This is the floor of a quadcopter, and the rest of the frame is built up on it. Datum: the centre of the arms' screw pattern, x forward, y left.

- Four 5 mm thick arms lie on top, each on M3 screws at (±26.5, ±19.3) and (±35.5, ±9.8). Each arm brings 2.7 N m of upward bending at the clamp.
- Posts for the upper plate, M3: (69, ±15) and (-86.5, ±9.7).
- Control boards, M3: 30.5 mm square about the datum; leave a 20 mm square pattern for small boards too.
- Video transmitter, M2: 30.5 mm square about (-61.3, 0).
- Two camera side plates, 2.5 mm thick, centred on y ±10.75. Each has a tab 8 mm long and 2.8 mm deep at x 75, which must hold without screws.
- At x -62, two 4 mm battery leads lie at y ±7.7 and need an anchorage for a 2.5 mm cable tie.

Screws enter from below. Outdoor use, hard landings. 5,000 a year.

Nearly every neighbour bolts to a flat face, so this is one plate, 3 mm thick, routed from phenolic laminate. It is about 176 mm long and 48 mm wide, widest beside the outer arm screws, where the arms bend it most.

The camera tabs set the finest fits. Their slots are 7.96 x 2.55 mm: 0.04 mm tight along the tab, so it holds when pressed in, and 0.05 mm free across it. Round reliefs of 0.85 mm radius at the slot corners let the square tab seat. At 3 mm the plate also hides the 2.8 mm tab.

Two slots, 4.7 x 1.7 mm at y ±9, let the cable tie pass round the plate. M3 holes are 3.1 mm and M2 holes 2.2 mm. Fourteen windows between the bolt patterns save mass. The upper outer edge is chamfered 0.4 mm.

Phenolic laminate is soft for the arm load. A plate for flight needs carbon sheet in the same thickness.

The part in FreeCAD (millimetres):

```python
"""Bottom plate."""

import math
import FreeCAD as App
import Part
from FreeCAD import Vector

SIDES = (1, -1)
PLATE_T = 3
CHEEK_T = 2.5
EDGE_BREAK, WINDOW_R = 0.4, 0.85
M3_HOLE = 3.1
M2_HOLE = 2.2
NOSE_POST, MID_POST, TAIL_POST, ARM_BOLT = (69, 15), (35.5, 9.8), (-86.5, 9.7), (26.5, 19.3)
STACK_PITCH, SMALL_STACK_PITCH = 30.5, 20  # standard board patterns 30.5 x 30.5 and 20 x 20
VTX_X = -61.3
BOTTOM_EDGE = [(81.2, 0, 20), (80.6, 6.5), (84, 9.3, 1), (81.3, 14.2, 8), (75, 17.6, 10), (66, 19), (62.8, 15.2), (41, 16.8), (26.5, 24.4), (18, 18.6, 4), (11.8, 18.4), (10, 16.6),
               (-10, 16.6), (-11.8, 18.4), (-18, 18.6, 4), (-26.5, 24.4), (-40, 15.5), (-44.3, 18), (-48.5, 18), (-53.5, 12.3), (-69.5, 11.2), (-76, 18.6), (-79.8, 16.5), (-81.5, 13.6), (-89.8, 13.4), (-92, 8.5), (-89.5, 5)]
BOTTOM_WINDOWS = [[(41.5, 1.5), (53.5, 1.5), (47, 10.3)], [(50.5, 11.3), (57, 2), (64, 2), (64, 11)], [(67.5, 1.3), (77.8, 1.3), (76.5, 6.6), (67.5, 6.6)],
                  [(15, 2), (25, 2), (25, 8.5), (21.5, 11.5), (15, 9.5)], [(-15, 2), (-25, 2), (-25, 8.5), (-21.5, 11.5), (-15, 9.5)],
                  [(-6, 2), (6, 2), (5, 11), (-5, 11)], [(-73, 1.5), (-81, 1.5), (-79, 8), (-73, 7)]]
CAMERA_W = 19
TAB_X = 75
TAB_L = 8
TAB_PRESS = 0.04
TAB_PLAY = 0.05
RX_X = -62
TIE_W = 2.5
TIE_SLOT_Y = 9


def pair(point):
    return [(point[0], s * point[1]) for s in SIDES]


def four(point):
    return [(a * point[0], b * point[1]) for a in SIDES for b in SIDES]


def both_halves(half):
    return [*half, *[(p[0], -p[1], *p[2:]) for p in reversed(half) if p[1]]]


def prism(arcs):
    """A plate-thick solid whose outline is three-point arcs joined by straights."""
    edges = []
    for arc, following in zip(arcs, [*arcs[1:], arcs[0]]):
        edges.append(Part.Arc(*arc).toShape())
        edges.append(Part.LineSegment(arc[-1], following[0]).toShape())
    return Part.Face(Part.Wire(edges)).extrude(Vector(0, 0, PLATE_T))


def rounded(points, radius=1.5):
    """A polygon with round corners: straights and tangent arcs."""
    corners = []
    for before, p, after in zip([points[-1], *points], points, [*points[1:], points[0]]):
        corner, r = Vector(*p[:2]), p[2] if len(p) > 2 else radius
        a, b = [(Vector(*q[:2]) - corner).normalize() for q in (before, after)]
        half = a.getAngle(b) / 2
        back = r / math.tan(half)
        middle = (a + b).normalize() * (r / math.sin(half) - r)
        corners.append([corner + a * back, corner + middle, corner + b * back])
    return prism(corners)


def tab_slot(x, y, length, width, r):
    """A rectangular slot with a half-round relief at each end of its long sides."""
    x0, x1 = x - length / 2, x + length / 2
    y0, y1 = y - width / 2, y + width / 2
    return prism([
        [Vector(x1, y1), Vector(x1 - r, y1 + r), Vector(x1 - 2 * r, y1)],
        [Vector(x0 + 2 * r, y1), Vector(x0 + r, y1 + r), Vector(x0, y1)],
        [Vector(x0, y0), Vector(x0 + r, y0 - r), Vector(x0 + 2 * r, y0)],
        [Vector(x1 - 2 * r, y0), Vector(x1 - r, y0 - r), Vector(x1, y0)],
    ])


def round_slot(x, y, length, r):
    s = length / 2 - r
    return prism([
        [Vector(x + s, y - r), Vector(x + s + r, y), Vector(x + s, y + r)],
        [Vector(x - s, y + r), Vector(x - s - r, y), Vector(x - s, y - r)],
    ])


def top_rim(part):
    return [e for e in part.Edges if e.CenterOfMass.z > PLATE_T - 0.01]


STACK_HOLES = four((STACK_PITCH / 2, STACK_PITCH / 2))
VTX_HOLES = [(VTX_X + x, y) for x, y in STACK_HOLES]
POSTS = [*pair(NOSE_POST), *pair(TAIL_POST), *four(MID_POST)]
CHEEK_Y = (CAMERA_W + CHEEK_T) / 2

plate = rounded(both_halves(BOTTOM_EDGE))
plate = plate.makeChamfer(EDGE_BREAK, top_rim(plate))

cutters = [rounded(window, WINDOW_R) for window in BOTTOM_WINDOWS]
cutters.append(tab_slot(TAB_X, CHEEK_Y, TAB_L - TAB_PRESS, CHEEK_T + TAB_PLAY, WINDOW_R))  # with the cutter's reliefs
cutters.append(round_slot(RX_X, TIE_SLOT_Y, TIE_W + 2.2, WINDOW_R))
cutters += [c.mirror(Vector(0, 0, 0), Vector(0, 1, 0)) for c in cutters]

for x, y in [*POSTS, *four(ARM_BOLT), *STACK_HOLES, *four((SMALL_STACK_PITCH / 2, SMALL_STACK_PITCH / 2))]:
    cutters.append(Part.makeCylinder(M3_HOLE / 2, PLATE_T, Vector(x, y, 0)))
for x, y in VTX_HOLES:
    cutters.append(Part.makeCylinder(M2_HOLE / 2, PLATE_T, Vector(x, y, 0)))

result = plate.cut(cutters)
Part.show(result)
```
